A throwing wheel runs at up to 15,000 rpm on a small motor. Worn wheels must come off without a puller, so an adapter stays on the motor's shaft.

Datum: the wheel's middle plane; z toward the motor, mm.
- Motor: plain 2.3 shaft ending at z +0.5; its front boss begins at z 10.5.
- The adapter goes on before the motor is fitted, then passes with it through a 10.1 hole.
- Hub: 6 mm D-shaped bore, its flat 2.4 from the axis over the outer 4.7; it seats at z -7.5 under an M2.5 x 5 screw whose head sits on a 1.5 floor.
- Torque 6 mN m at most; a ball pushes sideways with 24 N.
- 16,000 a year.

The shaft is plain and too thin to tap, so the adapter grips it by a press fit and offers the hub a flat and a thread. Free-cutting brass C360 suits a small turned part of this kind and holds a good M2.5 thread.

It is 6 across and 13 long, from the hub's seat to 5 mm past the shaft's end. The bore is reamed to 2.28 over those 5 mm, 0.02 under the shaft. A sharp mouth would shave or tilt on the shaft, so a 0.2 x 45° chamfer opens it to 2.68 and leads the shaft in. That leaves 4.8 mm of grip. Even at 50 MPa it would hold 0.1 x 50 x π x 2.3² x 4.8 / 2 = 199 N mm, over thirty times the motor's 6. Beyond that the hole is drilled 2.05, and the step stops the shaft at the right depth.

From the outer end it is tapped M2.5, 5 deep, for the 3.5 mm of screw that reaches in. A milled flat 5 long drives the hub, and the 0.3 chamfer on the outer end's rim eases the hub on.

CAD program (CadQuery, mm):

```python
"""Wheel bush. Brass, pressed onto the loose motor's shaft up to the step in its bore, with the shaft's far end on an anvil. It passes through the 10.1 hole with the motor.
Origin on the axis at the outer end, where the hub seats: z = 0 here is z -7.5 in the brief. z runs toward the motor in both."""

import cadquery as cq

MOTOR_SHAFT_D = 2.3
BUSH_D = 6
BUSH_L = 13
BUSH_FLAT = 2.4
BUSH_FLAT_L = 5
BUSH_LEAD = 0.2  # chamfer at the mouth of the press-fit bore
BUSH_BORE, BUSH_GRIP, BUSH_DRILL, BUSH_TAP = MOTOR_SHAFT_D - 0.02, 5, 2.05, 5

flat = (
    cq.Workplane("XY")
    .box(2 * BUSH_D, BUSH_D - BUSH_FLAT, BUSH_FLAT_L, centered=(True, False, False))
    .translate((0, BUSH_FLAT, 0))
)

bush = (
    cq.Workplane("XY")
    .circle(BUSH_D / 2)
    .extrude(BUSH_L)
    .faces("<Z or >Z")
    .edges()
    .chamfer(0.3)
    .faces(">Z")
    .workplane()
    .hole(BUSH_DRILL)
    .faces(">Z")
    .workplane()
    .hole(BUSH_BORE, BUSH_GRIP)
    .faces("<Z")
    .workplane()
    .hole(2.5, BUSH_TAP)  # M2.5 in the outer end
    .cut(flat)
    .faces(">Z")
    .edges(cq.selectors.RadiusNthSelector(0))
    .chamfer(BUSH_LEAD)  # leads the motor's shaft in
)

result = bush
```
